Each rotor of a small toy quadcopter needs a guard on its outer side that keeps walls off the blades. Heights are from the guard's seat, the downward face under the pod. Radii are from the rotor's axis, with x pointing outward.

- Propeller: 135 mm across, its blades 25 to 32 mm above the seat and its tips 30 to 32 mm above it.
- Two holes in the seat: 2.7 mm across, 2.9 mm deep, at x = 14.8, y = ±6.3.
- One 1.7 x 10 mm tapping screw, driven upward at x = 17.4. Its pilot runs from 4 to 8.9 mm above the seat.
- Pod wall: up to 13.5 mm radius at and below the seat.
- Load: 2.4 N inward at the rim, without touching the blades.
- It must survive repeated knocks, and one shape must fit all four pods.
- 400,000 a year.

Knocks call for a plastic that bends and recovers, so the guard is moulded in PP. The rim lies level with the blade tips at 82.5 mm radius. It covers only the outer side, because a full ring would add weight where no flat wall can reach. Its ends turn in to beads, which stay 8.8 mm from the tips.

Three spokes start low, pass well under the blades and turn up to the rim. They are 3 mm wide and taper from 4.6 mm deep at the root to 2.4 mm, following the bending moment. One spoke carrying all 2.4 N would see about 14 MPa. Stiffness is estimated at 0.6 N/mm, or 4 mm of movement, and is to be tested.

Two 2.6 mm pegs locate the guard and stop it turning. The screw's head sits in a well, on 1.8 mm of plastic.

The model, in build123d:

```python
"""Guard. The rotor's axis is z and x points outward. The seat is at z = 45: heights above the seat are z - 45."""

import math
from build123d import *

DRAFT = 0.8
CLEAR = 1.9
WELL = 3.5
GUARD_R, GUARD_Z, GUARD_ARC, GUARD_SECTION = 82.5, 77, 34, (3.5, 2.6)
BEAD, BEAD_D = (52.3, 58.6), 4.4
SPOKE = [(16.5, 42.6), (21, 42.6), (50, 50.5), (75.8, 59.5), (GUARD_R - 2.8, GUARD_Z), (GUARD_R, GUARD_Z)]  # r, z
SPOKE_BENDS, SPOKE_W, SPOKE_ANGLE = (12, 120, 5, 1.8), 3, 34
SPOKE_DEPTHS = (4.6, 3.4, 2.4)  # at root, knee and rim: they follow the bending moment, and are meant to keep the rim off the blades at 2.4 N
GUARD_SCREW_R, GUARD_PEG, GUARD_SEAT, GUARD_UNDERSIDE, GUARD_SCREW_SEAT = 17.4, (14.8, 6.3), 45, 40.2, 43.2
PEG_D = 2.6
PEG_H = 2.6
MIN_Z = (Align.CENTER, Align.CENTER, Align.MIN)


def pin(d, x, y, tip, root, draft=DRAFT):
    """A boss or core pin along z: d across at its tip, with draft toward its root."""
    way = 1 if root > tip else -1
    return Solid.make_cone(d / 2, d / 2 + abs(root - tip) * math.tan(math.radians(draft)), abs(root - tip), Plane((x, y, tip), z_dir=(0, 0, way)))


def rod(d, x, y, z0, z1):
    return Solid.make_cylinder(d / 2, z1 - z0, Plane((x, y, z0)))


GUARD_PEGS = [(GUARD_PEG[0], side * GUARD_PEG[1]) for side in (1, -1)]


def spoke_line():
    with BuildLine(Plane.XZ) as path:
        FilletPolyline(*SPOKE, radius=SPOKE_BENDS)
    return path.wire()


def spoke_section(at, way, depth):
    """An ellipse across a spoke."""
    circle = Wire([Edge.make_circle(0.5)])
    return Plane(at, x_dir=(0, 1, 0), z_dir=way) * circle.transform_geometry(Matrix([[SPOKE_W, 0, 0, 0], [0, depth, 0, 0], [0, 0, 1, 0]]))


root, knee, top = SPOKE_DEPTHS
depths = [root, root, root, (2 * root + knee) / 3, (root + 2 * knee) / 3, knee, (2 * knee + top) / 3, top, top, top]  # at the ends of a spoke's straights and bends
lengths = []
for leg, start, end in zip(spoke_line().order_edges(), depths, depths[1:]):
    stations = (0, 1) if leg.geom_type == GeomType.LINE else (0, 0.25, 0.5, 0.75, 1)
    lengths.append(Solid.make_loft([spoke_section(leg @ t, leg % t, start + (end - start) * t) for t in stations]))
with BuildPart() as spoke:
    add(lengths)
with BuildPart() as rim:
    with BuildLine(Plane.XY.offset(GUARD_Z)) as bow:
        arc = CenterArc((0, 0), GUARD_R, -GUARD_ARC, 2 * GUARD_ARC)
        TangentArc(arc @ 1, BEAD, tangent=arc % 1)
        TangentArc(arc @ 0, (BEAD[0], -BEAD[1]), tangent=-(arc % 0))
    line = bow.wire()
    with BuildSketch(Plane(line @ 0, x_dir=(line % 0).cross(Vector(0, 0, 1)), z_dir=line % 0)):
        Ellipse(GUARD_SECTION[0] / 2, GUARD_SECTION[1] / 2)
    sweep(path=line)
    with Locations(*[(BEAD[0], side * BEAD[1], GUARD_Z) for side in (1, -1)]):
        Sphere(BEAD_D / 2, rotation=(0, 0, 180))
start = Vector(*GUARD_PEG).dot(Vector(1, 0).rotate(Axis.Z, SPOKE_ANGLE))
with BuildPart() as guard:
    add([pin(d, x, y, z, SPOKE[0][1]) for d, x, y in (*((4.2, *peg) for peg in GUARD_PEGS), (5.2, GUARD_SCREW_R, 0)) for z in (GUARD_UNDERSIDE, GUARD_SEAT)])
    with BuildSketch(Plane.XY.offset(GUARD_UNDERSIDE)):
        SlotArc(Edge.make_three_point_arc((GUARD_PEG[0] + 1, -GUARD_PEG[1] + 0.5), (GUARD_SCREW_R + 1.7, 0), (GUARD_PEG[0] + 1, GUARD_PEG[1] - 0.5)), 1.3)
    extrude(amount=GUARD_SEAT - GUARD_UNDERSIDE)
    with BuildSketch(Plane.XY.offset(SPOKE[0][1])):
        SlotArc(Edge.make_three_point_arc(GUARD_PEGS[0], (GUARD_SCREW_R - 0.3, 0), GUARD_PEGS[1]), 3.6)
    extrude(amount=GUARD_SEAT - SPOKE[0][1])
    add([spoke.part] + [Pos(x, y) * Rot(0, 0, math.copysign(SPOKE_ANGLE, y)) * Pos(-start, 0) * spoke.part for x, y in GUARD_PEGS])
    add(rim.part)
    with Locations(*[(x, y, GUARD_SEAT) for x, y in GUARD_PEGS]):
        Cylinder(PEG_D / 2, PEG_H, align=MIN_Z)
    chamfer(guard.edges().filter_by(GeomType.CIRCLE).filter_by_position(Axis.Z, GUARD_SEAT + PEG_H - 0.01, GUARD_SEAT + PEG_H + 0.01), 0.3)
    add([pin(WELL, GUARD_SCREW_R, 0, GUARD_SCREW_SEAT, GUARD_UNDERSIDE - 1), rod(CLEAR, GUARD_SCREW_R, 0, GUARD_UNDERSIDE, GUARD_SEAT + 1)]
        + [pin(1.3, x, y, GUARD_SEAT, GUARD_UNDERSIDE - 1) for x, y in GUARD_PEGS], mode=Mode.SUBTRACT)

result = guard.part
```
